This rib keeps the taller end wall of a transformer tank from bowing under full vacuum. Two stand upright on its outside, 250 mm to each side of the centreline.

The wall is 8 mm thick, 1500 mm wide with the side walls' edges and 2499 mm high, from the flange it stands on to the roof's underside. With the wall's outer face and the flange's top as datum:

- a row of M16 bolts stands 100 mm out, heads 24 mm across flats, and one is only 10 mm off the rib's middle plane;
- the roof overhangs by 30 mm.

Each rib holds a strip of wall 500 mm wide: 0.101 MPa × 500 = 50.5 N per mm of height. The ends can bear on flange and roof. It stands outdoors and should not hold water. We need 120 a year.

Treated as a beam on two supports, the rib must carry 50.5 × 2499² / 8 = 39.4 kN·m. A flat bar on edge does this with the wall as its flange, and it leaves no pocket for water.

At 20 × 150 mm, with its 500 mm of wall, the section modulus is about 136 cm³ and the stress 290 MPa. Welded ends lower that somewhat, but it still calls for S355. A depth of 120 mm would give about 435 MPa, past yield.

Full depth is needed only in the middle. Over the last 400 mm at each end the rib tapers. Its foot is 70 mm deep, which leaves 16 mm to the corners of the bolt head in front of it. At the top it narrows to 30 mm, the width of the roof's overhang. Radii of 100 mm soften the corners where the tapers begin.

The shape is cut from 20 mm plate and welded on.

Square corners at the wall would land on the oil-tight welds that join the wall to flange and roof, and fillets with 7 mm legs would hold the rib 7 mm off the wall. Both corners are therefore cut off by 10 mm at 45°. That clears such a fillet by 2 mm, which the rib's own welds then close against water.

The model, in build123d:

```python
"""End rib. Stiffens an end wall from flange to roof against pressure and vacuum. Drawn lying flat: x runs out from the wall's outer face, y up from the flange's top"""

from build123d import *

RIM_Z = 515
RIM_T = 20
STOP_T = 6
BELL_Z = RIM_Z + 2 * RIM_T + STOP_T
HIGH_Z = 3060
EAVE = 30
END_RIB_T, END_RIB_FOOT, END_RIB_TAPER = 20, 70, 400
END_RIB_SNIPE = 10  # clears the welds that join the wall to flange and roof
END_RIB_DEPTH = 150
CUT = Mode.SUBTRACT


def outline(corners, plane=Plane.XY):
    """A sketch through corners (u, v) or (u, v, radius)."""
    points, arcs = [Vector(c[:2]) for c in corners], []
    for corner, before, p, after in zip(corners, points[-1:] + points, points, points[1:] + points):
        if r := sum(corner[2:]):
            a, b = (before - p).normalized(), (after - p).normalized()
            sine, cosine = (a - b).length / 2, (a + b).length / 2
            arcs.append((p + a * (r * cosine / sine), p + (a + b).normalized() * (r / sine - r), p + b * (r * cosine / sine)))
        else:
            arcs.append((p,))
    lines = [Edge.make_line(a[-1], b[0]) for a, b in zip(arcs, arcs[1:] + arcs) if (a[-1] - b[0]).length > 1e-6]
    with BuildSketch(plane) as sketch:
        make_face(lines + [Edge.make_three_point_arc(*arc) for arc in arcs if len(arc) == 3])
    return sketch.sketch


def prism(corners, span, plane=Plane.XY, mode=Mode.ADD):
    extrude(outline(corners, plane.offset(span[0])), span[1] - span[0], dir=plane.z_dir, mode=mode)


def boss(d, span, at=((0, 0),), axis="z", mode=Mode.ADD):
    """Cylinders over a span of the axis; at gives the two other coordinates in the order x, y, z."""
    k = "xyz".index(axis)
    with Locations(*[(*p[:k], sum(span) / 2, *p[k:]) for p in at]):
        Cylinder(d / 2, abs(span[1] - span[0]), rotation=((0, 90, 0), (90, 0, 0), (0, 0, 0))[k], mode=mode)


def bore(d, span, at=((0, 0),), axis="z"):
    boss(d, span, at, axis, CUT)


def plate(corners, t, *holes):
    """A flat piece on z = 0; each of holes is (diameter, places)."""
    with BuildPart() as part:
        prism(corners, (0, t))
        for d, places in holes:
            bore(d, (0, t), places)
    return part.part


h = HIGH_Z - BELL_Z

result = plate([(0, END_RIB_SNIPE), (END_RIB_SNIPE, 0), (END_RIB_FOOT, 0), (END_RIB_DEPTH, END_RIB_TAPER, 100), (END_RIB_DEPTH, h - END_RIB_TAPER, 100), (END_RIB_FOOT, h - END_RIB_FOOT, 30), (EAVE, h), (END_RIB_SNIPE, h), (0, h - END_RIB_SNIPE)], END_RIB_T)
```
